- Joins a removable track frame to the chassis of a mowing robot. 600 a year.
- Chassis side: a flat steel pad, 54 wide and 116 high, with four M10 threads 26 mm apart across and 84 mm apart in height, centred on the pad.
- Track side: the end of a 40 × 40 × 3 mm steel tube, centred on the same point and square to the pad. The tube's far end is closed.
- The track's middle lies 88 mm out from the pad's face. There the ground pushes up with 1,900 N, and three times that in shocks.
- The track frame must come off with ordinary tools, in a muddy yard.

The upward push makes a moment of 1,900 N × 88 mm = 167 N m, which tries to open the joint at its lower edge. A tall plate resists that best, so I fill the pad's 54 × 116 mm outline. The lower screws then sit 100 mm from the upper edge and share 1,670 N.

Between those screws and the tube's face the plate bends over 22 mm. At 10 mm thick and 54 wide that gives 41 MPa, and 123 MPa in a shock, which is comfortable for S235.

The plate is laser-cut with four 11 mm clearance holes. Their screw heads stay 14 mm clear of the tube, enough for the weld and a key. A 10 mm hole in the middle vents the tube while it is welded on.

CAD program (FreeCAD, mm):

```python
"""Outrigger flange."""

import FreeCAD as App
import Part
from FreeCAD import Vector

SIDES = (-1, 1)  # left, right
CLEAR = {3: 3.2, 4: 4.5, 5: 5.5, 6: 6.6, 8: 9, 10: 11, 16: 17}  # clearance holes
FLANGE_W = 54
FLANGE_H = 116
FLANGE_T = 10
FLANGE_BOLTS = (26, 84)


def grid(across, along):
    return [(s * across / 2, k * along / 2) for s in SIDES for k in SIDES]


thickness = FLANGE_T
hole = CLEAR[10]
vent = FLANGE_T

plate = Part.makeBox(FLANGE_W, FLANGE_H, thickness, Vector(-FLANGE_W / 2, -FLANGE_H / 2, 0))
corners = [
    e
    for e in plate.Edges
    if e.BoundBox.ZLength > thickness / 2
]
plate = plate.makeFillet(8, corners)

holes = [Part.makeCylinder(hole / 2, thickness, Vector(x, y, 0)) for x, y in grid(*FLANGE_BOLTS)]
holes.append(Part.makeCylinder(vent / 2, thickness))

result = plate.cut(holes)
Part.show(result)
```
